One crossbar swings the contact blades of all four poles of a 690 V, 630 A switch through 40 degrees, and insulates the poles from each other. From its axis at mid-swing, it turns in five 42.4 mm bores in the case walls, between chambers 41 mm wide at 45 mm pitch, and the two outer bores are blind, with 181 mm between their ends; each pole's blade pair is 35.3 mm wide over its springs and pins, with driving edges 18 mm in front and 9 mm behind, and a fixed conductor 23 mm wide enters from below and behind; a steel ball on a 9 mm shank, centred 42 mm in front at the left pole, drives it through a case slot 12.8 x 47 mm whose rear side is bored to 34.3 mm radius; and rubber buffers wait 15.2 mm above and below the axis, 24 to 40 mm behind it. If contacts weld, the ball is pushed with about 1 kN; we need 20,000 a year, for 10,000 operations beside arcs.

The rotor has to be stiff, since a weld in the far pole twists its whole length with about 1 kN x 0.04 m = 40 N m, and it must insulate beside hot copper and arcs. Compression-moulded BMC does both. The mould parts on the axis, so the four tunnels draw out to either side, and the ball's shank is laid in as an insert.

Each tunnel is 36 mm wide, leaving 9 mm of solid BMC between poles. Its faces push on the blades' edges with 0.2 mm play and leave their sides free to grip.

A hood of 34 mm radius holds about 17 mm of the shank. It reaches 68 degrees to each side, so it still covers the drive slot at both ends of the swing and keeps arc gas out of the mechanism.

At the rear of each pole a keel 28 mm wide reaches 39 mm from the axis. Its flanks slope at 20 degrees, half the swing, so they land flat on the buffers.

CAD program (CadQuery, mm):

```python
"""Rotor. The crossbar: it turns about x, and the blades run along z through its four tunnels, which push on their edges only."""

import math
import cadquery as cq

DRAFT = 0.6
PLAY = 0.2
PITCH = 45
POLES = [PITCH * (k - 1.5) for k in range(4)]
TONGUE_W = 23
SWING = 40
BLADE_FRONT = -18
BLADE_BACK = 9
ROTOR_W, ROTOR_WALL, ROTOR_H, ROTOR_BACK, TUNNEL_W, JOURNAL_D, AXLE_L = 40, 5.5, 24, 14, 36, 42, 180.6
STUD_R, STUD_D, STUD_FOOT = 42, 9, 16.5
HOOD_W = 18
HOOD_R = 34
HOOD_FOOT = 12.5
KEEL_W, KEEL_R, KEEL_TIP = 28, 39, 2
STUD_X = POLES[0]


def along_x(body):
    """A copy of the body at each pole."""
    return cq.Workplane("XY").pushPoints([(x, 0) for x in POLES]).eachpoint(lambda loc: body.val().moved(loc))


def tunnel(width, y0, y1, end):
    """A cutter from z = 0 to end, widening by the draft."""
    spread = 2 * abs(end) * math.tan(math.radians(DRAFT))
    return (
        cq.Workplane("XY", origin=(0, (y0 + y1) / 2, end))
        .rect(width + spread, y1 - y0 + spread)
        .extrude(-end, taper=DRAFT)
    )


front, back, slope = BLADE_FRONT - PLAY, BLADE_BACK + PLAY, math.tan(math.radians(SWING / 2))

# its flanks land flat on the buffer
flanks = [(KEEL_R - run, side * (KEEL_TIP + run * slope)) for run, side in ((12, -1), (0, -1), (0, 1), (26, 1))]
keel = (
    cq.Workplane("XY", origin=(0, KEEL_R, 0))
    .rect(KEEL_W, 2 * KEEL_R)
    .extrude(KEEL_R, both=True, taper=DRAFT)
    .intersect(cq.Workplane("YZ").polyline([(back + 1, 0), *flanks]).close().extrude(KEEL_W, both=True))
)

# holds the ball stud, and keeps arc gas out of the mechanism
hood = (
    cq.Workplane("XY", origin=(STUD_X, -(STUD_R + HOOD_FOOT) / 2, 0))
    .rect(HOOD_W, STUD_R - HOOD_FOOT)
    .extrude(STUD_R, both=True, taper=DRAFT)
    .intersect(cq.Workplane("YZ", origin=(STUD_X, 0, 0)).circle(HOOD_R).extrude(HOOD_W, both=True))
)

# knurled where the rotor is moulded over it; drawn plain
stud = cq.Workplane("XZ", origin=(STUD_X, -STUD_FOOT, 0)).circle(STUD_D / 2).extrude(STUD_R - STUD_FOOT)

# The rotor's axle, with coned ends for draft.
axle = (
    cq.Workplane("XY")
    .polyline([
        (AXLE_L / 2, 0),
        (AXLE_L / 2 - 0.5, JOURNAL_D / 2),
        (-AXLE_L / 2 + 0.5, JOURNAL_D / 2),
        (-AXLE_L / 2, 0),
    ])
    .close()
    .revolve(360, (0, 0, 0), (1, 0, 0))
)

section = cq.Sketch().rect(ROTOR_W, back - front + 2 * ROTOR_WALL).vertices().fillet(2)
rotor = axle
for end in (ROTOR_H, -ROTOR_BACK):
    block = cq.Workplane("XY", origin=(0, (front + back) / 2, 0)).placeSketch(section).extrude(end, taper=DRAFT)
    rotor = rotor.union(along_x(block))

rotor = (
    rotor.cut(along_x(tunnel(TUNNEL_W, front, back, JOURNAL_D)))
    # room to thread the blades in, and for the load conductors
    .cut(along_x(tunnel(TUNNEL_W, front, back + 4, -JOURNAL_D)))
    .cut(along_x(tunnel(TONGUE_W + 2, 0, JOURNAL_D, -JOURNAL_D)))
    .union(along_x(keel))
    .union(hood)
    .cut(stud)
)

result = rotor
```
